The aluminium piston of an electric cylinder must not rub on its barrel. Design the guide ring that keeps them apart. Each cylinder has two, so 1,200 a year.

The barrel's bore is 50 mm, honed and anodised, with two keyways 10 mm wide opposite each other. The piston is 49 mm in diameter. Each ring sits in a groove 46.85 mm at the bottom and 3.2 mm wide, and has to go on over the full piston diameter.

Speed reaches 500 mm/s in grease. Side load is light, since outside guides carry the payload. Allow for a 30 °C rise, and let air pass.

Acetal slides well on greased anodised aluminium. At 1,200 a year I turn the rings from bar and slit them; a mould would not pay.

The section is 1.5 mm thick and 3 mm wide. On the 46.85 mm groove floor that makes 49.85 mm outside: 0.15 mm of play in the bore, and 0.43 mm proud of the piston all round. The width leaves 0.2 mm in the groove.

The slit lets the ring spring open over the 49 mm piston. It is 1.5 mm wide because the ring's 152 mm circumference grows about 0.5 mm over 30 °C. A closed gap would push the ring out against the bore. The slit also passes air.

CAD program (build123d, mm):

```python
"""Wear band."""

from build123d import *

BODY = 64
BAND = (46.85, 49.85, 3)
BAND_GAP = 1.5
UP = (Align.CENTER, Align.CENTER, Align.MIN)


def boss(d, z0, z1, mode=Mode.ADD):
    with Locations((0, 0, z0)):
        Cylinder(d / 2, z1 - z0, align=UP, mode=mode)


def bore(d, z0, z1):
    boss(d, z0, z1, Mode.SUBTRACT)


def rims(piece, *places):
    """The round edges about the axis at each (diameter, z)."""
    return [e for e in piece.edges().filter_by(GeomType.CIRCLE) for d, z in places
            if abs(2 * e.radius - d) < 0.005 and (e.arc_center - Vector(0, 0, z)).length < 0.005]


def ring(inside, outside, length, edge=0):
    with BuildPart() as p:
        boss(outside, 0, length)
        bore(inside, 0, length)
        if edge:
            chamfer(rims(p, (outside, 0), (outside, length)), edge)
    return p.part


def slit(width):
    """Splits a ring on its far side."""
    Box(BODY, width, BODY, align=(Align.MIN, Align.CENTER, Align.CENTER), mode=Mode.SUBTRACT)


with BuildPart() as p:
    add(ring(*BAND))
    slit(BAND_GAP)

result = p.part
```
